This is the upright of the pedestal under a welding robot. It stands on a foot plate and carries a head plate whose underside is 275.5 mm higher.

Datum: the pedestal's axis on top of the foot plate, x along the machine. The robot's harness hangs through an opening in the head plate, from x = -32 to 90 and y = -32 to 158, and must swing freely inside. Two cable bundles, each up to 35 mm across, cross the pedestal along x at y = 0 and y = 48, 139 mm up. On the -x side they arrive inside a 100 x 100 x 4 tube centred on y = 24 at that height.

The foot's screws are at x = ±160, y = ±185, and a 25 mm wide driver reaches them from above. The robot brakes with up to 3,000 N m of tipping and 2,400 N m of twist. One per machine, 200 a year.

The harness decides the section. Its opening reaches to x = 90 and y = 158, so the upright has to be hollow and at least that wide inside. A 200 x 350 x 8 hollow section leaves ±92 by ±167. Its walls at x = ±100 stay 47 mm clear of the driver's path at x = ±160.

A closed tube also suits the twist: 2.4e6 / (2 x 192 x 342 x 8) = 2.3 MPa, or about 3 beside the cable holes. Tipping along x is the weaker direction. With the cable holes and the rounded corners taken out, the section modulus is about 460,000 mm³, which gives 6.5 MPa. At that level the robot stands on something stiff.

Two 42 mm holes in each wide wall pass the bundles, with room for rubber bushes. On the -x side both holes lie within the 92 mm inside width of the arriving tube.

The piece is S355 section sawn square to 275.5 mm and drilled. It is welded between the plates and painted afterwards.

CAD program (build123d, mm):

```python
"""Pedestal column."""

import functools
from typing import NamedTuple
from build123d import *

UP = (0, 0, 1)
PX = (1, 0, 0)
PY = (0, 1, 0)
NY = (0, -1, 0)
CUT = Mode.SUBTRACT
PITCH = {3: 0.5, 4: 0.7, 5: 0.8, 6: 1, 8: 1.25, 10: 1.5, 12: 1.75, 16: 2, 20: 2.5}  # ISO 261, coarse
TAP_DRILL = {3: 2.5, 4: 3.3, 5: 4.2, 6: 5, 8: 6.8, 10: 8.5, 12: 10.2, 16: 14, 20: 17.5}


def spot(at, out=UP):
    """A place on a face: its z looks out of the metal."""
    return Plane(at, x_dir=PY if abs(out[0]) > 0.9 else PX if out[0] == 0 else Vector(UP).cross(Vector(out)), z_dir=out).location


def both(size):
    return (-size, size)


class Cut(NamedTuple):
    """A round machined feature that runs from its place into the metal."""
    kind: str  # drill, tap, ream, seat (milled) or fit (milled and finished to H7)
    place: Location
    d: float
    depth: float
    through: bool = True
    sink: float = 0  # diameter of the countersink or lead-in
    core: float = 0  # diameter that is open before the cut
    ramp: float = 0  # length of the lead-in, if it is flatter than 45 degrees


def seat(place, d, depth, core=0, through=False):
    return [Cut("seat", place, d, depth, through, 0, core)]


def pilot_hole(cut):
    """Diameter and full depth of the drill that goes before a tap or reamer."""
    if cut.kind == "tap":
        return TAP_DRILL[cut.d], cut.depth + 2 * PITCH[cut.d]
    return (round(cut.d - 0.1, 1), cut.depth + 1) if cut.kind == "ream" else (cut.d, cut.depth)


@functools.cache
def cutter(kind, d, depth, through, sink, ramp):
    points = [(0, 0), (sink / 2, 0), (d / 2, -ramp or (d - sink) / 2)] if sink else [(0, 0), (d / 2, 0)]
    points.append((d / 2, -depth))
    if through or kind in ("seat", "fit"):
        points.append((0, -depth))
    else:
        small, deep = pilot_hole(Cut(kind, None, d, depth))
        points[-1:] = {"drill": points[-1:], "ream": [(d / 2, -deep)], "tap": [points[-1], (small / 2, -depth), (small / 2, -deep)]}[kind]
        points.append((0, -deep - 0.3 * small))
    return Solid.revolve(Face(Wire.make_polygon([(r, 0, z) for r, z in points])), 360, Axis.Z)


def machine(cuts):
    """Takes the listed seats and holes out of the part that is being built."""
    for kinds in (("seat",), ("fit",), ("drill", "tap", "ream")):
        tools = [c.place * cutter(c.kind, c.d, c.depth, c.through, c.sink, c.ramp) for c in cuts if c.kind in kinds]
        if tools:
            add(tools, mode=CUT)


def outline(points, plane=Plane.XY):
    """A closed sketch through corners (x, y) or (x, y, radius)."""
    with BuildSketch() as sketch:
        with BuildLine():
            Polyline(*[p[:2] for p in points], close=True)
        make_face()
        for radius in {p[2] for p in points if len(p) > 2 and p[2]}:
            corners = [Vector(p[:2]) for p in points if len(p) > 2 and p[2] == radius]
            fillet([v for v in sketch.vertices() if any((Vector(v) - c).length < 1e-4 for c in corners)], radius)
    return plane * sketch.sketch


def rectangle(x0, x1, y0, y1, r=0):
    return [(x0, y0, r), (x1, y0, r), (x1, y1, r), (x0, y1, r)]


def across(axis, at=0):
    """The sketch plane square to an axis: (y, z) across x, (x, z) across y, (x, y) across z."""
    return {"x": Plane((at, 0, 0), PY, PX), "y": Plane((0, at, 0), PX, NY), "z": Plane((0, 0, at), PX, UP)}[axis]


def prism(axis, start, end, points, mode=Mode.ADD):
    extrude(outline(points, across(axis, start)), end - start, dir={"x": PX, "y": PY, "z": UP}[axis], mode=mode)


def hollow_section(axis, start, end, w, h, wall):
    """EN 10219 hollow section: the outside corners have twice the wall as their radius."""
    prism(axis, start, end, rectangle(*both(w / 2), *both(h / 2), 2 * wall))
    prism(axis, start, end, rectangle(*both(w / 2 - wall), *both(h / 2 - wall), wall), CUT)


TUBE_HEIGHT = 200
TUBE_BOTTOM = 55
TUBE_TOP = TUBE_BOTTOM + TUBE_HEIGHT
SEAT_STOCK = 0.5
CHAIN_Y = 24
CHAIN_HEIGHT = 56
CHAIN_RADIUS = 145
GLIDE_T = 3
CHAIN_LOW = TUBE_TOP + GLIDE_T + CHAIN_HEIGHT / 2
CHAIN_HIGH = CHAIN_LOW + 2 * CHAIN_RADIUS
BUNDLE_Y = 24
DECK_Z = 440
PEDESTAL_HEIGHT = 310
PEDESTAL_FOOT_T = 15
PEDESTAL_TOP_PLATE = 20
PEDESTAL_TOP_T = PEDESTAL_TOP_PLATE - SEAT_STOCK
COLUMN, COLUMN_HEIGHT = (200, 350, 8), PEDESTAL_HEIGHT - PEDESTAL_FOOT_T - PEDESTAL_TOP_T
CHAIN_BOX = (160, 100, 4)
BOOM_Z = CHAIN_HIGH - CHAIN_HEIGHT / 2 - CHAIN_BOX[2] + CHAIN_BOX[1] / 2 - DECK_Z
COLUMN_WAYS, COLUMN_WAY_D = [spot((side * COLUMN[0] / 2, CHAIN_Y + y, BOOM_Z - PEDESTAL_FOOT_T), (side, 0, 0)) for side in both(1) for y in both(BUNDLE_Y)], 42


def column_cuts():
    return [c for p in COLUMN_WAYS for c in seat(p, COLUMN_WAY_D, COLUMN[2], through=True)]


with BuildPart() as part:
    hollow_section("z", 0, COLUMN_HEIGHT, *COLUMN)
    machine(column_cuts())

result = part.part
```
